Under the sliding stage of a telescopic fork a short geared shaft drives the blade. This part carries the shaft and lets its belt be tightened.

Datum: the shaft's axis; x from the fork's middle outward, y along the fork.

- The stage's underside is at z = 21.6, with two M4 threads at x = 37.5, 60 mm apart, their middle 2 mm behind the axis.
- The shaft runs in two 10 x 26 x 8 bearings. A 55 mm gear starts at x = 54, and the belt's pulley is at x = 69.
- From its set place the shaft must move 5.5 mm back to take the belt and 1.5 forward to tighten it. A jack screw pushes from behind, just under the stage.
- Belt pull 240 N, tooth force 150 N.
- A fixed upright ends at x = 21.5.
- A finger cover seats at x = 52.5. Its rim is 80 mm long and reaches 31 below the axis, with M4 screws at y = +-34.75.
- 60 a year.

Gear and pulley both overhang, so the outer bearing can see close to 800 N. The two seats must therefore lie on one axis, and I mill the piece from 6061 plate and bore both as one 26 mm hole, 23.5 deep, from the outer side. A 1.5 mm lip stops the first bearing. The boss round them is 34 mm across, a 4 mm wall.

A flange 80 mm long and 9 thick bolts up under the stage. Its two slots are 7 mm between centres, which gives the 5.5 mm back and 1.5 forward, and the flange's end gives the jack screw a face to push on.

On the outer side a 6 mm web fills the cover's outline and closes it from behind, so no finger reaches the gear from the fork's side. It also holds the cover's two M4 threads. The body is 25 mm deep and stays 6 mm off the upright.

The part in build123d (millimetres):

```python
"""Front hanger. Carries the blade gear, and slides on its slots to tension the belt."""

from build123d import *

INCH = 25.4
CLEAR = {3: 3.4, 4: 4.5, 5: 5.5, 6: 6.6, 8: 9, 10: 11}
LEAD_IN = 0.4
PRESS = 0.02
UP = (0, 0, 1)
DOWN = (0, 0, -1)
RIGHT = (1, 0, 0)
BACK = (0, 1, 0)
BOTH = (-1, 1)
MIDDLE_TOP = 568
MIDDLE_Z = MIDDLE_TOP - INCH
BLADE_Z = 569
BAR_HIGH = 22.225
TRANSFER_MODULE = 1
BLADE_GEAR_TEETH = 53
BAR_PITCH_Z = BLADE_Z - BAR_HIGH + TRANSFER_MODULE
MESH_ROOM = 0.25  # the blade gear stands so much low: its mesh has 0.36 of room, and the laden blade sinks 0.16 there
TRANSFER_Z = BAR_PITCH_Z - TRANSFER_MODULE * BLADE_GEAR_TEETH / 2 - MESH_ROOM
HANGER_X = (33, 27.5)
HANGER_SCREWS = (51, 60)
HANGER_LONG = (60, 80)
HANGER_THICK = 25
HANGER_BOSS = 34
HANGER_FLANGE = 9
HANGER_SCREW_X = 37.5
HANGER_WEB = 6
CASE_LOW = (21.5, 31)
CASE_CORNER = (4, 31)
CASE_BOSS = 10.5
HANGER_SLOT = 7


def at(point, way=UP, x_way=None):
    """A place with its z axis along way."""
    return Location(Plane(origin=point, x_dir=x_way, z_dir=way))


def holes(d, points, deep, way=UP):
    """Holes that start at the points, in a face that looks along way."""
    with Locations(*(at(p, way) for p in points)):
        Cylinder(d / 2, deep, align=(Align.CENTER, Align.CENTER, Align.MAX), mode=Mode.SUBTRACT)


def seats(d, points, deep, way=UP):
    """Bores for bearings, bushes and pilots, each with a lead-in."""
    holes(d, points, deep, way)
    with Locations(*(at(p, way) for p in points)):
        Cone(d / 2, d / 2 + LEAD_IN, LEAD_IN, align=(Align.CENTER, Align.CENTER, Align.MAX), mode=Mode.SUBTRACT)


HANGER_SEAT = 26 - PRESS
HANGER_LIP = 1.5
HANGER_LAND = 22


def hanger_outline(k):
    """A hanger's flange and boss, with y up."""
    top, half, r = MIDDLE_Z - TRANSFER_Z, HANGER_LONG[k] / 2, HANGER_BOSS / 2
    low = top - HANGER_FLANGE
    with BuildSketch() as sketch:
        with BuildLine():
            Polyline((-r, 0), (-r, low), (-half, low), (-half, top), (half, top), (half, low), (r, low), (r, 0))
            ThreePointArc((r, 0), (0, -r), (-r, 0))
        make_face()
        fillet([v for v in sketch.vertices() if abs(abs(v.X) - r) < 0.1 and v.Y > 1], 4.8)
    return sketch.sketch


def case_outline(k, top=MIDDLE_Z - TRANSFER_Z, inset=0):
    """A hanger's web, or the cover that stands on it."""
    with BuildSketch() as sketch:
        with Locations((0, top - inset)):
            Rectangle(HANGER_LONG[k] - 2 * inset, top + CASE_LOW[k] - 2 * inset, align=(Align.CENTER, Align.MAX))
        fillet(sketch.vertices().group_by(Axis.Y)[0], CASE_CORNER[k] - inset)
    return sketch.sketch


def case_screws(k, z=0):
    return [(s * (HANGER_LONG[k] - CASE_BOSS) / 2, 0, z) for s in BOTH]


def hanger_blank(k):
    """Two 6000 bearings and their spacer are pressed in against its lip, and its web is a cover's back wall; y is up and z = 0 is the lip's face toward the upright."""
    with BuildPart() as part:
        extrude(hanger_outline(k), HANGER_THICK, dir=UP)
        extrude(Pos(Z=HANGER_THICK) * case_outline(k), HANGER_WEB, dir=DOWN)
        seats(HANGER_SEAT, [(0, 0, HANGER_THICK)], HANGER_THICK - HANGER_LIP)
        holes(HANGER_LAND, [(0, 0, HANGER_THICK)], HANGER_THICK)
        holes(4, case_screws(k, HANGER_THICK), HANGER_WEB)
    return part.part


def hanger_holes(k):
    return [(s * HANGER_SCREWS[k] / 2, MIDDLE_Z - TRANSFER_Z, HANGER_SCREW_X - HANGER_X[k]) for s in BOTH]


with BuildPart() as part:
    add(hanger_blank(1))
    with BuildSketch(*(Plane(p, RIGHT, BACK) for p in hanger_holes(1))):
        SlotCenterToCenter(HANGER_SLOT, CLEAR[4])
    extrude(amount=-HANGER_FLANGE, mode=Mode.SUBTRACT)

result = part.part
```
